A robot vacuum cleaner of 2.8 kg bumps into furniture at 0.29 m/s, many times a day, with up to 60 N. Please design the soft strip that touches first, so that neither skirting boards nor the white bumper get marked. The bumper's outer face is a cone about an upright axis: radius 162 mm at 15 mm above the floor, where it ends, leaning inward by 0.6 degrees going up. A window starts 38 mm above the floor and must stay free. The bumper's ends lie 4 to 8 mm ahead of its axis, and their rounded corners must stay free too. The strip is fixed to the smooth face, with nothing to hook into. It sees dust, floor cleaner and sunlight through windows. 50,000 a year.

EPDM suits this strip, as it stays soft and stands up to light and floor cleaners. It must be a non-marking grade, filled with silica: the usual carbon black would rub off on white skirting boards. I press it in a mould to the bumper's own curve and lean. It then lies on the face without tension, and the glue doesn't have to hold it bent.

It runs from 16 to 28 mm above the floor, 1 mm up from the bumper's edge and well below the window. At 1.5 mm thick it is the foremost part of the machine, so it meets a flat wall before the bumper does, unless the wall runs almost along the machine's way. The 12 mm height gives a wide band for the glue. Glue holds badly to bare EPDM, so the strip's back is cleaned of mould release and primed first.

Its ends stop 30 mm ahead of the bumper's axis, clear of the rounded corners. The upper outer edge has a 0.7 mm chamfer, so there is no square corner for a low furniture rail to catch and peel.

The part in build123d (millimetres):

```python
"""Cushion. z is up from the floor and y forward; the bumper's axis stands at y = 2."""

import math
from build123d import *

DRAFT, TALL_DRAFT = 1, 0.6  # degrees; walls up to 3 high have none
HEIGHT = 76
BUMPER_R = 162
BUMPER_Y = 2
BUMPER_FOOT = 15
CUSHION_Z, CUSHION_T, CUSHION_END = (16, 28), 1.5, 32


def lean(height, draft=TALL_DRAFT):
    return height * math.tan(math.radians(draft))


def outline(points, r=0):
    if sum(a[0] * b[1] - a[1] * b[0] for a, b in zip(points, [*points[1:], points[0]])) < 0:
        points = points[::-1]
    with BuildSketch() as sketch:
        Polygon(*points, align=None)
        if r:
            fillet(sketch.vertices(), r)
    return sketch.sketch


def span(x0, x1, y0, y1, r=0):
    return outline([(x0, y0), (x1, y0), (x1, y1), (x0, y1)], r)


def prism(sketch, start, end, draft=DRAFT, on=Plane.XY):
    """The sketch at start, extruded to end; it narrows on the way by its draft."""
    way, solids = Vector(0, 0, math.copysign(1, end - start)), []
    for face in sketch.faces():
        solid = Solid.extrude(face.moved(Pos(0, 0, start)), (0, 0, end - start))
        if draft and abs(end - start) > 3.001:
            solid = solid.draft([f for f in solid.faces() if abs(f.normal_at().Z) < 0.5], Plane((0, 0, start), z_dir=way), draft)
        solids.append(solid.moved(on.location))
    return Part(solids)


def revolved(sketch, at=(0, 0)):
    """A section in (r, z), revolved about the upright through at; its seam lies at the rear."""
    return Part([Solid.revolve(Plane.XZ.rotated((0, 0, -90)) * face, 360, Axis.Z).moved(Pos(*at)) for face in sketch.faces()])


def pocket(sketch, start, end, draft=DRAFT, on=Plane.XY):
    add(prism(sketch, start, end, draft, on), mode=Mode.SUBTRACT)


def through(sketch, start, end, on=Plane.XY):
    pocket(sketch, start, end, 0, on)


low, high = CUSHION_Z
r = lambda z: BUMPER_R - lean(z - BUMPER_FOOT)
with BuildPart() as cushion:
    add(revolved(outline([(r(low), low), (r(low) + CUSHION_T, low), (r(high) + CUSHION_T, high - 0.7), (r(high) + CUSHION_T - 0.7, high), (r(high), high)]), (0, BUMPER_Y)))
    through(span(-200, 200, -200, CUSHION_END), 0, HEIGHT)

result = cushion.part
```
